- Joins a soft thumb to a soft palm and leads three tendon guides up from the rigid wrist holder.
- Datum: middle of the wrist face, level with the holder's floor; x toward the thumb, y backward, z up.
- Palm: face at y = -8.5, with two pegs, 4 mm by 2.5 high, at x 9, z 7 and x 21, z 16.
- Holder's pad below: x 2 to 34, y down to -24.5.
- The thumb rolls 90° about an axis through (35, -15, 0) that leans 15° toward the palm's middle. Its hinge, 10 mm round, stands 1.5 to 24.5 mm up that axis and is cast onto the root.
- Guides: a 5 mm stem from (14.7, -15, 0) to an 8 mm ball at (31.4, -15, 13.5); 4 mm tubes from (25.5, -13.5, 0) to (28.3, -13.7, 4.5) and from (19.8, -21.1, 0) to (23.1, -22.0, 5.7).
- The guides stand in the holder and take the tendons' side loads. The tendon that rolls the thumb pulls it toward the root with 35 N.
- Dry indoors, 10 a year.

Since the guides carry the side loads, the root only has to place them and hold the thumb, and it can be as soft as its neighbours. It is cast in silicone and bonded to the palm. Two blind sockets, 4.2 mm wide and 2.7 deep, slip over the pegs, so the adhesive sets with the root in place.

The footprint follows the holder's pad, with a 9 mm radius at the front toward the palm's middle. The roll notch takes about 1 mm off the other front corner, which leaves it flat, and off the edge toward the thumb. The top is a hollow curve that rises from 11 mm near the palm's middle to 26 mm toward the thumb, where the hinge needs height.

A 10 mm round recess on the roll axis takes the thumb's hinge. Beside it a flank runs off at 30° to the palm's face, which gives the root's share of the roll notch, 60° of its 90°. The three channels are straight, so rods can leave them, and are 0.4 mm tighter than stem and tubes.

The part in build123d (millimetres):

```python
"""Thumb root. Bonded to the palm's face, on its two pegs; it leads the thumb's three tendons to the holder. Its origin is the ball's centre, and its z runs up the roll axis, 15 degrees off the brief's z."""

from functools import cache
from math import cos, radians, sin, sqrt, tan
from build123d import *

DIGIT_D = 20
FLAT_Y = -7
FLEXOR_Y = -2.5
FLEXOR_LINER_D = 6
LINER_D = 4
THIN_LINER_D = 3
LINER_GRIP = 0.4
FLEXOR_CHANNEL_D, CHANNEL_D, THIN_CHANNEL_D = (d - LINER_GRIP for d in (FLEXOR_LINER_D, LINER_D, THIN_LINER_D))
WRIST_Z = 132
WRIST_W = 65
PALM_LEAN = 10
PALM_T = DIGIT_D / 2 - FLAT_Y
PEG_D, PEG_H, PEG_PLAY, PEGS = 4, 2.5, 0.2, [(9, 7), (21, 16)]  # on the palm's face; they place the thumb root
THUMB_RISE, THUMB_TURN = 32, 35  # above the level; gripping face turned about the thumb's own line
ROLL_X, ROLL_Y, ROLL_LEAN, ROLL_RANGE = 35, -15, 15, 90
WEB_D, WEB_H, WEB_Z, WEB_BAND = 10, 23, 13, 4  # the roll hinge; WEB_Z: its middle, up the roll axis
ROOT_FLANK = 30
THUMB_AT, THENAR_L = (4, -6, 13.5), 21  # where the thumb's line begins, from the roll axis; from there to the first notch
ROOT_X, ROOT_NOSE_X, ROOT_DEPTH, ROOT_NOSE_R = 2, 9, 16, 9
ROOT_CREST = [(ROOT_X, 11), (15, 17), (26, 26)]  # x and height of the root's hollow top
BALL_Z = 14
STEM_D = 5
STEM_RISE = 39
REAR_CROSSING_Y, REAR_CROSSING_Z = 1.3, 6.5
ROLL_IN_ROOT = (7, 9)
HOLDER_FLOOR, HOLDER_WALL, HOLDER_D = 8, 3, 24
TWIST_ZONE = 65
SORTER_T = 11
THUMB_PAIRS = {"flexor": (6.5, -13), "stiffener": (16, -13), "roll": (11, -19)}
COLLAR_H = 41
SORTER_Z = COLLAR_H + TWIST_ZONE
UP = (Align.CENTER, Align.CENTER, Align.MIN)


def line(start, end):
    """A place at the start, with z toward the end."""
    return Plane(start.position, z_dir=end.position - start.position).location


def on_flank(side, flank, out, z=0.0):
    """A place on a flank of the roll notch, so far out from the hinge; the flanks begin a quarter turn apart."""
    corner = Rot(0, 0, side * ROLL_RANGE / 2) * Pos(0, -WEB_D / 2, z)
    return Pos(corner.position + Vector(side * cos(radians(flank)), -sin(radians(flank))) * out)


PALM_Y = -(DIGIT_D / 2 + FLAT_Y) / 2  # the palm's thickness is centred on the datum
ROLL_AXIS = Pos(ROLL_X, ROLL_Y, 0) * Rot(0, -ROLL_LEAN, 0)  # from the middle of the wrist face
THUMB_LINE = Pos(THUMB_AT) * Rot(0, 90 - THUMB_RISE + ROLL_LEAN, 0) * Rot(0, 0, -THUMB_TURN)
THUMB_NOTCH = THUMB_LINE * Pos(0, 0, THENAR_L)
ON_FLEXOR = Pos(0, FLEXOR_Y, 0)
ON_BALL = Pos(0, 0, BALL_Z)
THENAR_FLEXOR = line(ON_BALL, THUMB_NOTCH * ON_FLEXOR)
STEM = Plane((ROLL_AXIS * THENAR_FLEXOR).position, z_dir=(cos(radians(STEM_RISE)), 0, sin(radians(STEM_RISE))))
REAR_MOUTHS = [Pos(side * sqrt((WEB_D / 2) ** 2 - REAR_CROSSING_Y**2), REAR_CROSSING_Y, REAR_CROSSING_Z) for side in (-1, 1)]
ROOT_MOUTHS = {"stiffener": REAR_MOUTHS[0], "roll": on_flank(-1, ROOT_FLANK, *ROLL_IN_ROOT)}
OVER_SORTER = {tendon: Pos(*pair, SORTER_Z + SORTER_T - WRIST_Z) for tendon, pair in THUMB_PAIRS.items()}
ROOT_CHANNELS = {tendon: line(ROLL_AXIS * mouth, OVER_SORTER[tendon]) for tendon, mouth in ROOT_MOUTHS.items()}
ON_PEGS = [Pos(x, FLAT_Y, z) * Rot(90, 0, 0) for x, z in PEGS]


def palm_width(z):
    return WRIST_W + 2 * z * tan(radians(PALM_LEAN))


def roll_notch(side, flank):
    """All that lies beyond one rim of the roll hinge and its flank, seen along the roll axis."""
    far, rim = 3 * DIGIT_D, side * WEB_BAND / 2
    inner, lip = (on_flank(side, flank, out).position for out in (-WEB_D / 4, far))
    outline = [(rim, far), (rim, 0), (inner.X, inner.Y), (lip.X, lip.Y), (-side * far, lip.Y), (-side * far, far)]
    with BuildSketch() as notch:
        Polygon(*outline[::side], align=None)
    return notch.sketch


def root_plan():
    """The thumb root's footprint, which the holder's pad repeats, before the roll notch is cut."""
    back, front = -PALM_T / 2, -PALM_T / 2 - ROOT_DEPTH
    edge = palm_width(-HOLDER_FLOOR) / 2 + HOLDER_WALL
    with BuildSketch() as plan:
        Polygon((ROOT_X, back), (ROOT_NOSE_X - 3, front), (edge - ROOT_NOSE_X, front), (edge, -HOLDER_D / 2), (edge, back), align=None)
        fillet(plan.vertices().group_by(Axis.Y)[0], ROOT_NOSE_R)
    return plan.sketch


def roll_hinge():
    with BuildPart() as hinge:
        with Locations((0, 0, WEB_Z)):
            Cylinder(WEB_D / 2, WEB_H)
    return hinge.part


@cache
def root_blank():
    crest_x, crest_z = ROOT_CREST[-1]
    with BuildPart() as root:
        extrude(root_plan(), amount=crest_z)
        with BuildSketch(Plane.XZ):
            with BuildLine():
                ThreePointArc(*ROOT_CREST)
                Polyline(ROOT_CREST[-1], (0, crest_z), (0, ROOT_CREST[0][1]), ROOT_CREST[0])
            make_face()
        extrude(amount=WRIST_W, mode=Mode.SUBTRACT)
        extrude(ROLL_AXIS * roll_notch(-1, ROOT_FLANK), amount=WRIST_W, both=True, mode=Mode.SUBTRACT)
        add(ROLL_AXIS * roll_hinge(), mode=Mode.SUBTRACT)
        with Locations([Pos(0, PALM_Y, 0) * peg for peg in ON_PEGS]):
            Cylinder((PEG_D + PEG_PLAY) / 2, PEG_H + PEG_PLAY, align=UP, mode=Mode.SUBTRACT)
    return root.part


ROOT_RODS = [(STEM.location * Rot(180, 0, 0), STEM_D - LINER_GRIP), *[(channel * Pos(0, 0, -3), CHANNEL_D) for channel in ROOT_CHANNELS.values()]]

with BuildPart() as root:
    add((ROLL_AXIS * ON_BALL).inverse() * root_blank())
    for rod, d in ROOT_RODS:
        with Locations((ROLL_AXIS * ON_BALL).inverse() * rod):
            Cylinder(d / 2, WRIST_W, align=UP, mode=Mode.SUBTRACT)

result = root.part
```
